- A drone's battery plug stands up from a circuit board and passes through a deck above it. This part closes the gap round the plug, so that hosing doesn't reach the board.
- Plug: 46 × 20 mm with 5 mm corner radii, upright, its top edges chamfered. The deck, with this part already in it, is lowered over the plug.
- Deck: aluminium, 4 mm thick; its opening can be cut to suit, centred on the plug.
- The battery's underside stops 4 mm above the deck. Batteries of 6.7 kg are pushed on many times a day and sometimes knock the plug sideways.
- Alkaline spray.
- 3,000 a year.

The gap has to be closed and the plug also steadied, since a plug that stands free passes every knock down to its solder joints. A hard edge would need some play, and the plug would tilt that far before the edge caught it. A rubber grommet does both. EPDM stands up to water, alkali and sun.

The bore is 0.3 mm smaller than the plug on each side, so it grips all round. The plug's chamfer opens it as the deck comes down. Between plug and deck there are 2 mm of rubber, which calls for a 50 × 24 mm opening.

Lips above and below, 1.5 mm thick and reaching 1.5 mm over the deck, hold the collar in place. The upper one leaves 2.5 mm under the battery. Because the rubber is soft, the lips strip out of a plain compression mould without side cores, and the collar is pushed into the deck by hand.

CAD program (FreeCAD, mm):

```python
"""Connector collar. Seals the battery connector in the upper deck, and takes the knocks on it."""

import FreeCAD as App
import Part
from FreeCAD import Vector

DECK_T = 4
GROMMET_WALL = 2
GROMMET_LIP = 1.5
PLUG = (46, 20)


def pad(size, r, z0, z1):
    """A block with round corners, of that size, from z0 to z1."""
    x, y = size
    box = Part.makeBox(x, y, z1 - z0, Vector(-x / 2, -y / 2, z0))
    corners = [e for e in box.Edges if abs(e.tangentAt(e.FirstParameter).z) > 0.9]
    return box.makeFillet(r, corners)


lip = GROMMET_WALL + GROMMET_LIP
layers = []
for grow, z0, z1 in ((lip, -GROMMET_LIP, 0), (GROMMET_WALL, 0, DECK_T), (lip, DECK_T, DECK_T + GROMMET_LIP)):
    layers.append(pad([v + 2 * grow for v in PLUG], 5 + grow, z0, z1))
collar = layers[0].multiFuse(layers[1:])
collar = collar.cut(pad([v - 0.6 for v in PLUG], 4.7, -GROMMET_LIP, DECK_T + GROMMET_LIP))

result = collar.removeSplitter()
Part.show(result)
```
